Samples are drawn up and dispensed through this tube, which hangs from a plastic holder on a lifting probe. It is also the electrode that senses the liquid's surface. Heights run from the holder's underside. The holder is 10 mm thick there, with a 1.6 mm hole that is widened to 2.55 mm over its lowest 8 mm; above it a hose and the sensing wire need at least 3 mm of tube. A soldered ferrule with a 1.55 mm bore sits at 0 to 8 mm. At the bottom a separate dispensing tip, 1.0 mm in diameter and 14 mm long, is soldered in, and its opening must lie at -76 mm. The probe's drive is rated at 12 N and can push with 20 N if the tip lands on something hard. Serum must not cling from one sample to the next. 150 are made each year.

The tube must conduct, resist serum and buffer, and take solder, so it is 316 stainless, cut from drawn capillary tube. A thin PTFE coating lets samples run off; the solder seats stay bare.

The outside is 1.5 mm, which slides into the 1.6 mm hole. With a 0.2 mm wall the bore is 1.1 mm, so the 1.0 mm tip fits inside with room for solder.

The length is 80 mm, from 14 mm above the datum to 66 mm below it. That leaves 4 mm for the hose and wire, and 4 mm of overlap with the tip.

Thrust is the tight case. Fixed at the ferrule and free at the end, it buckles at 9.87 x 193,000 x 0.177 / (4 x 76²) = 14.6 N, and a little less with the thinner tip. That covers the rated 12 N but not the peak of 20 N: a hard crash bends the needle, which is cheap to replace.

The part in OpenSCAD (millimetres):

```openscad
// Probe needle. Its top end lies at z = 0, which is 14 mm above the holder's underside; TIP and NEEDLE_TOP are heights in the machine.

$fn = 96;

NEEDLE_WALL = 0.2;
TIP = 205;
NEEDLE_TOP = 295;
PROBE_D = 1.5;
TIP_OUT = 10;

eps = 0.01;

module barrel(d, z) {
    translate([0, 0, z[0]])
        cylinder(d = d, h = z[1] - z[0]);
}

d = PROBE_D;
length = NEEDLE_TOP - TIP - TIP_OUT;
wall = NEEDLE_WALL;

difference() {
    barrel(d, [-length, 0]);
    barrel(d - 2 * wall, [-length - eps, eps]);
}
```
